Two parallel rails join the front and rear hubs of a washing drone. One part should serve both sides; we need 400 a year. Measure from the rail's middle, x toward the tail.

A plug of 26.3 × 36.3 mm (width × height) is bonded 50 mm deep into each end, and its shoulder stops at x = ±252. Two 8 mm power leads run through the rail.

M3 screws cross it sideways at x = 110 and 227, and enter its outer flank at x = 247, all 14 mm above and below mid-height; solid blocks inside back them. The legs bolt on from below with M4 screws, which thread into the plugs, at x = ±225 ± 17, 8 mm to each side of the centre line. On one rail a flat bracket lies against the outer flank, held by two M4 screws at x = 146 and 186, mid-height, where nobody can reach inside.

The worst vertical bending moment is 200 N m. The rail gets wet.

The rail has to be hollow for the leads and stiff in height, so I use rectangular 6063-T6 tube, 30 × 40 mm with a 1.5 mm wall. That leaves a 27 × 37 mm bore and 0.7 mm in all round the plugs for epoxy. The section modulus is about 2,240 mm³, but only 1,840 mm³ where the leg holes cut the lower wall. Even there, with no help from the plug, 200 N m gives 109 MPa, under two thirds of the 170 MPa yield.

It is sawn to 504 mm, drilled and anodised against the wet. The M3 holes are 3.4 mm through both flanks; the leg holes are 4.5 mm, through the lower wall only. One more 3.4 mm hole, at x = 75 and mid-height, is a spare.

A 1.5 mm wall is too thin for an M4 thread, so the bracket gets two 6 mm holes for blind rivet nuts. They are countersunk to 7.4 mm, so that the bracket lies flat. Both rails carry these holes, which keeps it one part; on the other side they stay empty.

Without a drain, water that comes in through the spare and the empty holes stands 8.5 mm deep, up to the plugs' 20 mm bores. So two 5 mm holes go through the lower wall on the centre line, at x = 90 and 130, one on each side of the block at x = 110. They weaken the wall less than the leg holes do: each takes 5 mm of its width, a pair of leg holes 9 mm.

The model, in OpenSCAD:

```openscad
// Rail.

$fn = 96;

CLEAR_3 = 3.4;
CLEAR_4 = 4.5;
RIVET_NUT_4 = [6, 7.4];  // hole, head
UP = [0, 0, 0];  // rotations that turn +z to the direction
LEFT = [-90, 0, 0];
RIGHT = [90, 0, 0];
BOTH = [1, -1];
RAIL_L = 504;
RAIL_W = 30;
RAIL_H = 40;
RAIL_WALL = 1.5;
RAIL_R = 2;
RAIL_SCREW_Z = 14;
RAIL_HOLE_X = 75;
CROSS_X = [110, 227];  // the M3 screws that cross the whole rail
PLUG_SCREW_X = 247;
LEG_X = 225;
LEG_SCREWS = [for (x = [-17, 17], y = [-8, 8]) [x, y]];
BATTERY_X = 166;
INLET_SCREW_X = 20;
RAIL_DRAIN_D = 5;
RAIL_DRAIN_X = [90, 130];  // one on each side of the block at x = 110
eps = 0.01;

module rounded_rectangle(w, h, r) {
    offset(r = r) square([w - 2 * r, h - 2 * r], center = true);
}

module holes(d, mouths, along, depth) {
    for (mouth = mouths)
        translate(mouth) rotate(along)
            translate([0, 0, -eps]) cylinder(d = d, h = depth + 2 * eps);
}

module countersinks(d, by, mouths, along) {
    for (mouth = mouths)
        translate(mouth) rotate(along)
            translate([0, 0, -eps]) cylinder(r1 = d / 2 + by + eps, r2 = d / 2, h = by + eps);
}

module rail() {
    hole = RIVET_NUT_4[0];
    head = RIVET_NUT_4[1];
    mouths = [for (s = BOTH) [BATTERY_X + s * INLET_SCREW_X, RAIL_W / 2, 0]];  // for the bracket; on the other rail they lie in the inner flank, and stay empty

    difference() {
        rotate([90, 0, 90])
            linear_extrude(RAIL_L, center = true)
                difference() {
                    rounded_rectangle(RAIL_W, RAIL_H, RAIL_R);
                    rounded_rectangle(RAIL_W - 2 * RAIL_WALL, RAIL_H - 2 * RAIL_WALL, RAIL_R - RAIL_WALL);
                }
        holes(CLEAR_3, [for (x = concat(CROSS_X, PLUG_SCREW_X), s = BOTH) [x, -RAIL_W / 2, s * RAIL_SCREW_Z]], LEFT, RAIL_W);
        holes(CLEAR_3, [[RAIL_HOLE_X, -RAIL_W / 2, 0]], LEFT, RAIL_W);
        holes(CLEAR_4, [for (s = BOTH, p = LEG_SCREWS) [s * LEG_X + p[0], p[1], -RAIL_H / 2]], UP, RAIL_WALL);
        holes(RAIL_DRAIN_D, [for (x = RAIL_DRAIN_X) [x, 0, -RAIL_H / 2]], UP, RAIL_WALL);
        holes(hole, mouths, RIGHT, RAIL_WALL);
        countersinks(hole, (head - hole) / 2, mouths, RIGHT);
    }
}

rail();
```
